A wire that springs out of a stator slot would foul the rotor, which turns only 0.5 mm inside the 30 mm bore, so each slot needs a closing strip behind its mouth. The slot is lined with film whose two lips lie under the tooth tips. Measured from the motor's axis along the slot's middle, the lips' inner faces are 2.2 mm apart at 16.2 mm and spread at 65° to that middle line; the coils begin at about 17.4 mm. The lined slot is 52.45 mm long. The strip is pushed in endways after winding, lies in the motor's alternating field, and sees up to 120 °C. Nine go in each motor, 27,000 a year.

Metal would carry eddy currents here, so the strip is phenolic laminate, which insulates and stays stiff when hot.

Its section is constant, so it comes as profiled strip and is only sawn to 52.45 mm. At 27,000 a year one saw cut is about as cheap as a piece can be.

The strip is 1 mm thick and lies from 16.4 to 17.4 mm. It is 4.8 mm wide at the back and narrows to 2.8 mm toward the mouth. The two bevels follow the spread of the lips, so the coils press it evenly onto the film. At 2.8 mm even its narrow face is wider than the 2.2 mm opening, so it can't pass through toward the rotor.

The model, in CadQuery:

```python
"""Slot wedge."""

import math
import cadquery as cq

STATOR_BORE = 30
SHEET_T, SHEETS, TEETH = 0.35, 143, 9
STACK_L = SHEET_T * SHEETS
TOOTH_W, TOOTH_NECK, TOOTH_ROOT = 5.6, 17, 25
SLOT_MOUTH = 2.4
SLOT_LIP = 16
PLATE_T = 1.2
LINER_T, LINER_GAP = 0.25, 0.02
LINER_L = STACK_L + 2 * PLATE_T
WEDGE_R, WEDGE_T, WEDGE_W = 16.4, 1, 4.8  # closes each slot behind the liner's lips


def slot_corners():
    """Half a slot, from its mouth to the middle of its floor; the slot lies along +X."""
    half = math.radians(180 / TEETH)
    c, s = math.cos(half), math.sin(half)
    flank = [(u * c + TOOTH_W / 2 * s, u * s - TOOTH_W / 2 * c) for u in (TOOTH_NECK, TOOTH_ROOT)]
    return [(STATOR_BORE / 2 - 1, SLOT_MOUTH / 2), (SLOT_LIP, SLOT_MOUTH / 2), *flank, (TOOTH_ROOT / c, 0)]


def liner_corners(inset):
    """The corners of a line that runs round the slot from lip to lip, inset from the iron."""
    upper = [cq.Vector(x, y) for x, y in slot_corners()[1:]]
    corners = [*[cq.Vector(p.x, -p.y) for p in upper], *upper[-2::-1]]
    along = [(b - a).normalized() for a, b in zip(corners, corners[1:])]
    inward = [cq.Vector(-d.y, d.x) for d in along]
    moved = [p + (m + n) * (inset / (1 + m.dot(n))) for p, m, n in zip(corners, [inward[0], *inward], [*inward, inward[-1]])]
    return [(p.x, p.y) for p in moved]


def wedge_corners():
    """The wedge's section in its slot; both bevels lie on the liner's lips."""
    (x0, y0), (x1, y1) = liner_corners(LINER_GAP + LINER_T)[:-3:-1]
    slope = (y1 - y0) / (x1 - x0)
    side = [(WEDGE_R, y0 + (WEDGE_R - x0) * slope), (x0 + (WEDGE_W / 2 - y0) / slope, WEDGE_W / 2), (WEDGE_R + WEDGE_T, WEDGE_W / 2)]
    return [*[(x, -y) for x, y in side], *side[::-1]]


result = cq.Workplane("XY").polyline(wedge_corners()).close().extrude(LINER_L)
```
